This ring gives a bicycle shifter its 11 gears, 10.8 degrees apart. It stands still in a plastic cup while a spool turns inside it.

The spool carries a steel leaf, 0.6 mm thick and 4.8 mm wide, that lies along a tangent. In a gear, the leaf's outer face is 17.35 mm from the axis and its end is 13.3 mm counterclockwise of the tangent point, which lies at 90 degrees in the highest gear, with the cable slack, and moves clockwise. There it must prop 107 N one way. The other way it must climb out under a light hand. A release finger can surely lift the tip from 0.6 mm deep at most.

The cup's recess is 47.6 mm across, with three notches 4.3 mm wide that reach past 25 mm radius, at 20, 170 and 290 degrees. Axial room is 1.5 mm. The spool's rim, beside the ring, has a radius of 20.85 mm. Grease, some water. We need 50,000 a year.

The leaf's end bears on a very small face. The leaf reaches 0.6 mm into each notch, and after the notch's corners are rounded about 0.33 mm of straight flank is left: 107 / (0.33 x 1.5) = 220 MPa. That calls for hardened steel, and water calls for stainless, so the ring is 420, hardened to 52 HRC.

It is stamped from 1.5 mm strip. The opening is pierced and then shaved, which makes the flanks smooth and square. The web is nowhere narrower than 1.6 mm, just over the thickness, so that piercing doesn't tear it.

The flank is hooked by 5 degrees, so the load draws the leaf in. The other side of the notch is a short shoulder that the leaf climbs. Tooth corners are rounded to 0.4 mm to spare the leaf. Three tabs carry the torque into the cup, and their uneven spacing lets the ring fit only one way round.

The model, in CadQuery:

```python
"""Index ring."""

from math import atan2, cos, degrees, hypot, radians, sin, sqrt, tan
import cadquery as cq

PLAY = 0.1
GAP = 0.3
CLICKS = 10
CLICK = 10.8
INDEX_T = 1.5
INDEX_R = 23.8
TOOTH_R = 0.4
ROOT_R = 0.25
PLAIN_R, PLAIN = 22.1, (136, 368)  # between these angles the index ring has no notches, and is narrower
PRELOAD, CATCH_DEPTH, NOTCH_RELIEF, HOOK = 0.35, 0.6, 0.35, 5  # the flank is hooked by 5 degrees, so that the load draws the leaf in
INDEX_TABS, TAB_W, TAB_L, TAB_R = (170, 290, 20), 4, 2.5, 24.8  # unevenly spaced, so that the ring fits one way
HUB_R = 16.8
LEAF_T = 0.6
LEAF_TIP = 13.3
LEAF_A = 90
LEAF_R = HUB_R + GAP


def polar(radius, angle):
    """The point at a radius and an angle in degrees."""
    return radius * cos(radians(angle)), radius * sin(radians(angle))


def reach(edge):
    """Distance of an upright edge from the axis."""
    return hypot(edge.Center().x, edge.Center().y)


# Each notch has a flank for the leaf's tip, and a shoulder on which the leaf's side presses and climbs to the next land
seat, flank = cq.Vector(LEAF_R + LEAF_T - PRELOAD, LEAF_TIP + 0.02), cq.Vector(1, tan(radians(HOOK)))
crest, root = seat - flank * CATCH_DEPTH, seat + flank * NOTCH_RELIEF
shoulder = cq.Vector(seat.x, sqrt(crest.Length ** 2 - seat.x ** 2))
land_r = crest.Length
shoulder_a, root_a, crest_a = [degrees(atan2(p.y, p.x)) for p in (shoulder, root, crest)]

# The opening's outline runs counterclockwise: the plain part, then the lands and notches
start, end = PLAIN
opening = (
    cq.Workplane("XY")
    .moveTo(*polar(PLAIN_R, start))
    .threePointArc(polar(PLAIN_R, (start + end) / 2), polar(PLAIN_R, end))
    .lineTo(*polar(land_r, end))
)
land = end - 360
for i in reversed(range(CLICKS + 1)):
    turn = LEAF_A - i * CLICK
    opening = (
        opening
        .threePointArc(polar(land_r, (land + turn + shoulder_a) / 2), polar(land_r, turn + shoulder_a))
        .lineTo(*polar(root.Length, turn + root_a))
        .lineTo(*polar(land_r, turn + crest_a))
    )
    land = turn + crest_a
opening = (
    opening
    .threePointArc(polar(land_r, (land + start) / 2), polar(land_r, start))
    .close()
    .extrude(INDEX_T)
)
opening = opening.edges("|Z").filter(lambda e: reach(e) < land_r + PLAY).fillet(TOOTH_R)
opening = opening.edges("|Z").filter(lambda e: reach(e) > PLAIN_R - PLAY).fillet(ROOT_R)

ring = cq.Workplane("XY").circle(INDEX_R - 0.03).extrude(INDEX_T)
tab = (
    cq.Workplane("XY")
    .box(TAB_L, TAB_W, INDEX_T, centered=(True, True, False))
    .edges("|Z").fillet(INDEX_T / 2)
    .translate((TAB_R - TAB_L / 2, 0, 0))
)
for angle in INDEX_TABS:
    ring = ring.union(tab.rotate((0, 0, 0), (0, 0, 1), angle))

result = ring.cut(opening)
```
